A throwaway trough for chilled, water-based PCR reagents, filled and emptied with multichannel pipettes. It sits on a cold cradle and takes its cooling from it. Datum: middle of the cradle, on the floor.

- Cradle: two mirrored wedges, 94 long and 58 wide over both at the floor, ends and backs leaning in 5°. Slope, outward and up: (2, 0), (13, 7.5), (13.2, 9), (22, 15), (22.3, 17.5), (25, 20.5), (25.2, 22).
- Floor free for 75 each way lengthwise and 40 each way across.
- Hold 50 ml in two compartments, for eight and for four tips at 9 mm pitch; leave little behind.
- Lift straight out when full, by hand, without folding; pour from a corner.
- 5,000 a year, as cheap as a single-use article must be.

Low cost for a single use points to one formed skin on a one-sided tool: HIPS sheet, thermoformed and trimmed. It suits water-based reagents, not alcohol. The mean wall is about 0.7 mm, so the shape has to supply the stiffness. Arched ribs, corner lugs and a 146 × 78 mm flange do that, and outer walls leaning 7° release from the tool.

The trough's underside copies the wedges' first two slopes, set back 0.6 mm from the steps. It therefore lies on the cold faces while the flange hangs 0.5 mm off the floor. Between the wedges a shallower V gathers the last liquid.

A hollow divider, 22 mm high with 4° sides, leaves pocket floors of about 67 and 29 mm, for tip rows of 63 and 27. Up to its top the trough holds about 65 ml. The walls are 25 mm high, with a rounded spout in each corner.

The model, in build123d:

```python
"""Reservoir. The origin is the middle of the flange's underside, 0.5 mm above the brief's datum on the floor."""

from math import radians, tan
from build123d import *

SLOPE = [(2, 0), (13, 7.5), (13.2, 9), (22, 15), (22.3, 17.5), (25, 20.5), (25.2, 22)]
SKIN, STEP_PLAY, FLANGE_GAP = 0.7, 0.6, 0.5  # the trough lies on the wedges, clear of their steps, with the flange off the floor
FLANGE_L, FLANGE_W, FLANGE_R = 146, 78, 13
TRAY_L, TRAY_W, TRAY_H, TRAY_DRAFT, TRAY_EDGE = 125, 63.5, 25, 7, 1.4
LUG_OUT, LUG_L, LUG_W, LUG_R, HEEL_OUT, HEEL_H = 2, 19, 16, 10, 3, 4
RIB_W, RIB_H, RIB_R, RIB_PITCH, RIB_BEVEL, END_RIB_W = 17.5, 19, 7, 21.5, 35, 25
TROUGH_L, TROUGH_W = 109, 46.5
KEEL_W, KEEL_Z = 14, 0.2  # a shallower V between the wedges gathers the last reagent
END_SLOPE, DIVIDER_DRAFT = 7, 4  # the pockets' floors take eight and four tips at 9 mm pitch
DIVIDER_X, DIVIDER_T, DIVIDER_H = 19, 2.8, 22
SPOUT_R, SPOUT_L, SPOUT_RISE = 3, 18, 28
CORNERS = [(-1, -1), (1, -1), (1, 1), (-1, 1)]


def tray_block(grow, height, radius):
    """The reservoir's drafted outline, grown on all sides."""
    with BuildPart() as block:
        with BuildSketch():
            RectangleRounded(TRAY_L + 2 * grow, TRAY_W + 2 * grow, radius)
        extrude(amount=height, taper=TRAY_DRAFT)
    return block.part


def lugs(out, height, inset):
    """Four corners that stand out from the reservoir's wall."""
    with BuildPart() as corners:
        with BuildSketch():
            with GridLocations(TRAY_L + 2 * LUG_OUT, TRAY_W + 2 * LUG_OUT, 2, 2):
                Rectangle(2 * (LUG_L - inset), 2 * (LUG_W - inset))
        extrude(amount=height - inset, taper=TRAY_DRAFT / 2)
        add(tray_block(out - inset, TRAY_H, LUG_R - LUG_OUT + out - inset), mode=Mode.INTERSECT)
    return corners.part


def rib(width, inset):
    """An arched bulge that stiffens a wall which faces -y."""
    with BuildPart() as bulge:
        with BuildSketch(Plane.XZ.rotated((-TRAY_DRAFT, 0, 0)).offset(-SKIN)):
            RectangleRounded(width - 2 * inset, 2 * (RIB_H - inset), RIB_R - inset)
        extrude(amount=SKIN + LUG_OUT - inset, taper=RIB_BEVEL)
        fillet(bulge.faces().filter_by(GeomType.PLANE).sort_by(SortBy.AREA)[-2].edges(), LUG_OUT - inset)
        split(bisect_by=Plane.XY)
    return bulge.part


def trough(inset):
    """Two V pockets whose underside follows the stepped slopes of the cradle."""
    top = TRAY_H + 1
    toe, step = SLOPE[:2]
    rise = step[1] / (step[0] - toe[0])
    bilge = (KEEL_W / 2, (KEEL_W / 2 - toe[0]) * rise - FLANGE_GAP)
    side = [bilge, *[(y - STEP_PLAY, z - STEP_PLAY * rise - FLANGE_GAP) for y, z in SLOPE[1:4]], (TROUGH_W / 2, top)]
    end, lean = TROUGH_L / 2 + inset, top * tan(radians(END_SLOPE))
    foot = DIVIDER_T - 2 * inset + 2 * DIVIDER_H * tan(radians(DIVIDER_DRAFT))
    with BuildPart() as pocket:
        with BuildSketch(Plane.YZ):
            Polygon((0, KEEL_Z), *side, *[(-y, z) for y, z in side[::-1]], align=None)
            if inset < SKIN:
                offset(amount=inset - SKIN, kind=Kind.INTERSECTION)
        extrude(amount=end, both=True)
        with BuildSketch(Plane.XZ) as along:
            Polygon((lean - end, 0), (end - lean, 0), (end, top), (-end, top), align=None)
            with Locations((DIVIDER_X, 0)):
                Trapezoid(foot, DIVIDER_H - inset, 90 - DIVIDER_DRAFT, align=(Align.CENTER, Align.MIN), mode=Mode.SUBTRACT)
            fillet(along.vertices().group_by(Axis.Y)[1], TRAY_EDGE - inset)
        extrude(amount=TROUGH_W, both=True, mode=Mode.INTERSECT)
    return pocket.part


def reservoir_form(inset):
    """The solid under the reservoir's top face; with an inset of one skin, the solid under its lower face."""
    with BuildPart() as form:
        add(tray_block(-inset, TRAY_H - inset, LUG_R))
        add(lugs(LUG_OUT, TRAY_H, inset))
        add(trough(inset), mode=Mode.SUBTRACT)
        fillet(form.edges().group_by(Axis.Z)[-1], TRAY_EDGE - inset)
        add(lugs(HEEL_OUT, HEEL_H, inset))
        with PolarLocations(0, 2):
            with Locations([((i - 1.5) * RIB_PITCH, -TRAY_W / 2) for i in range(4)]):
                add(rib(RIB_W, inset))
            with Locations(Location((TRAY_L / 2, 0), 90)):
                add(rib(END_RIB_W, inset))
        # a pouring spout in each corner
        for sx, sy in CORNERS:
            lip = (sx * TROUGH_L / 2, sy * TROUGH_W / 2, TRAY_H)
            with Locations(Plane(lip, z_dir=(sx, sy, 2 ** 0.5 * tan(radians(SPOUT_RISE))))):
                Cylinder(SPOUT_R + inset, SPOUT_L, mode=Mode.SUBTRACT)
    return form.part


with BuildPart() as reservoir:
    with BuildSketch():
        RectangleRounded(FLANGE_L, FLANGE_W, FLANGE_R)
        Rectangle(TROUGH_L, TROUGH_W, mode=Mode.SUBTRACT)
    extrude(amount=SKIN)
    add(reservoir_form(0))
    add(reservoir_form(SKIN), mode=Mode.SUBTRACT)

result = reservoir.part
```
